Each arm of a 450 mm quadcopter has two upright sides, 21 mm apart inside. Design one side. Datum: u from the frame's centre, depth from the arm's top edge.
- Root: held between plates 40 mm apart, with slots 1.6 mm wide for 8 mm tabs at u 44 and 59.
- Tip: 1.5 mm plates 21 mm apart, with slots for 10 mm tabs at u 215.5 and 234.5. A motor foot lies flat on the upper one.
- M3 screws into cross pillars at (74.5, 35.3), (151.5, 6.5) and (202.5, 8).
- A web 1.5 mm thick, its top 2 mm deep, enters with 13 mm tabs at u 75, 135.5 and 196.
- A floating plate needs depths 23 to 28.5 free out to u = 41.
- Wires and a speed controller are tied inside.
- Load: 10 N at u = 225 when the craft is lifted by one arm.
- Low cost and weight matter; 16,000 a year.

A cheap laminate of modest stiffness does the job if it stands on edge. The side is 1.5 mm phenolic sheet, 40 mm deep at the root and tapering to 21 mm from u 69 to 204, as the moment falls. It is drilled and routed in one set-up.

Three truss windows lighten the deep part. The weakest section is at u = 86, where a window and two tie slots line up: 10 × 139 / 174 mm³ = 8 MPa, far below the sheet's roughly 100 MPa.

The root is forked out to u = 52, between depths 7.5 and 32, so the floating plate clears it and wires can enter. Five long slots follow the sloping edge and three short ones lie under the web, for cable ties.

The tip tabs are 1.3 mm high, so they stay below the motor's foot. Round reliefs of 0.9 mm radius at each tab's root let the plates seat flat on the edge.

The part in build123d (millimetres):

```python
"""Arm side."""

from math import atan2, degrees, radians, tan
from build123d import *

WHEELBASE = 450
MOTOR_AT = WHEELBASE / 2
BAY = 40
SHEET = 1.5
M3_HOLE = 3.2
CORNER_R = 1  # usual inside corner of a routed plate
LEAD_IN = 0.4  # on the corners of tabs
TAB_SLOT_W = 1.6
TAB_PLAY = 0.1
RELIEF_R = 0.9  # at the roots of tabs, so that the plates seat flat
ARM_INSIDE = 21
ARM_FROM, ARM_TO = 37, 245
TIP_DEPTH = ARM_INSIDE  # one standoff serves across the arm and at its tip
TAPER_FROM, TAPER_TO = 69, 204
TAPER = degrees(atan2(BAY - TIP_DEPTH, TAPER_TO - TAPER_FROM))
TIP_HOLLOW, TIP_LAND = 2.5, 1.5
FORK_TO, FORK_TOP, FORK_BOTTOM, FORK_R = 52, 7.5, 32, 3
ROOT_TABS, ROOT_TAB = (44, 59), 8
TIP_TABS, TIP_TAB = (-9.5, 9.5), 10  # from the motor's axis
TIP_TAB_H = SHEET - 0.2  # stays under the motor's foot in a thin sheet too
TRUSS = ((63, 72), (77.5, 99.5), (104.5, 131))
TRUSS_TOP, TRUSS_CHORD = 21.5, 6
TIP_WINDOW_AT, TIP_WINDOW, TIP_WINDOW_R = (226, -13), (23, 7), 2
TIE_SLOT_W, TIE_PITCH = 2, 25
LOW_SLOTS, LOW_SLOT_L, LOW_SLOT_FROM, LOW_SLOT_EDGE = 5, 14, 20, 2.7  # along the sloping edge
HIGH_SLOTS, HIGH_SLOT_L, HIGH_SLOT_AT = 3, 7.5, (111, -7)
CROSS_STANDOFFS = ((74.5, -35.3), (151.5, -6.5), (202.5, -8))
WEB_FROM, WEB_TO, WEB_DROP, WEB_TAB = 68.5, 202.5, 2, 13
WEB_TABS = (WEB_FROM + WEB_TAB / 2, (WEB_FROM + WEB_TO) / 2, WEB_TO - WEB_TAB / 2)


def rounded(points, radius):
    """A polygon with round corners."""
    with BuildSketch() as shape:
        with BuildLine():
            Polyline(*points, close=True)
        make_face()
        fillet(shape.vertices(), radius)
    return shape.sketch


def tab_slot_length(tab):
    """Overall length of a round-ended slot that takes a square tab."""
    return tab + TAB_PLAY + TAB_SLOT_W - (TAB_SLOT_W**2 - SHEET**2) ** 0.5


def lower_edge(u):
    """Height of an arm's sloping edge."""
    return -BAY + (u - TAPER_FROM) * tan(radians(TAPER))


tabs = ([(u, y, ROOT_TAB, SHEET) for u in ROOT_TABS for y in (0, -BAY)]
        + [(MOTOR_AT + u, y, TIP_TAB, TIP_TAB_H) for u in TIP_TABS for y in (0, -TIP_DEPTH)])
with BuildPart() as side:
    with BuildSketch():
        with BuildLine():
            Polyline((ARM_TO, -TIP_LAND), (ARM_TO, 0), (ARM_FROM, 0), (ARM_FROM, -BAY), (TAPER_FROM, -BAY), (TAPER_TO, -TIP_DEPTH),
                     (ARM_TO, -TIP_DEPTH), (ARM_TO, TIP_LAND - TIP_DEPTH))
            ThreePointArc((ARM_TO, TIP_LAND - TIP_DEPTH), (ARM_TO - TIP_HOLLOW, -TIP_DEPTH / 2), (ARM_TO, -TIP_LAND))
        make_face()
        # The fork clears the floating plate
        with Locations((ARM_FROM, -(FORK_TOP + FORK_BOTTOM) / 2)):
            RectangleRounded(2 * (FORK_TO - ARM_FROM), FORK_BOTTOM - FORK_TOP, FORK_R, mode=Mode.SUBTRACT)
        for u, y, length, height in tabs:
            with Locations((u, y)):
                RectangleRounded(length, 2 * height, LEAD_IN)
                with GridLocations(length + 2 * RELIEF_R, 0, 2, 1):
                    Circle(RELIEF_R, mode=Mode.SUBTRACT)
        for a, b in TRUSS:
            add(rounded([(a, -TRUSS_TOP), (a, lower_edge(a) + TRUSS_CHORD), (b, lower_edge(b) + TRUSS_CHORD), (b, -TRUSS_TOP)], CORNER_R), mode=Mode.SUBTRACT)
        with Locations(TIP_WINDOW_AT):
            RectangleRounded(*TIP_WINDOW, TIP_WINDOW_R, mode=Mode.SUBTRACT)
        # Slots for the web's tabs, then for cable ties
        with Locations(*[(u, -WEB_DROP - SHEET / 2) for u in WEB_TABS]):
            SlotOverall(tab_slot_length(WEB_TAB), TAB_SLOT_W, mode=Mode.SUBTRACT)
        with Locations(HIGH_SLOT_AT), GridLocations(TIE_PITCH, 0, HIGH_SLOTS, 1):
            SlotOverall(HIGH_SLOT_L, TIE_SLOT_W, mode=Mode.SUBTRACT)
        with Locations(Pos(TAPER_FROM, -BAY) * Rot(0, 0, TAPER) * Pos(LOW_SLOT_FROM, LOW_SLOT_EDGE)), GridLocations(TIE_PITCH, 0, LOW_SLOTS, 1, align=Align.MIN):
            SlotOverall(LOW_SLOT_L, TIE_SLOT_W, mode=Mode.SUBTRACT)
    extrude(amount=SHEET)
    with Locations(*CROSS_STANDOFFS):
        Hole(M3_HOLE / 2)

result = side.part
```
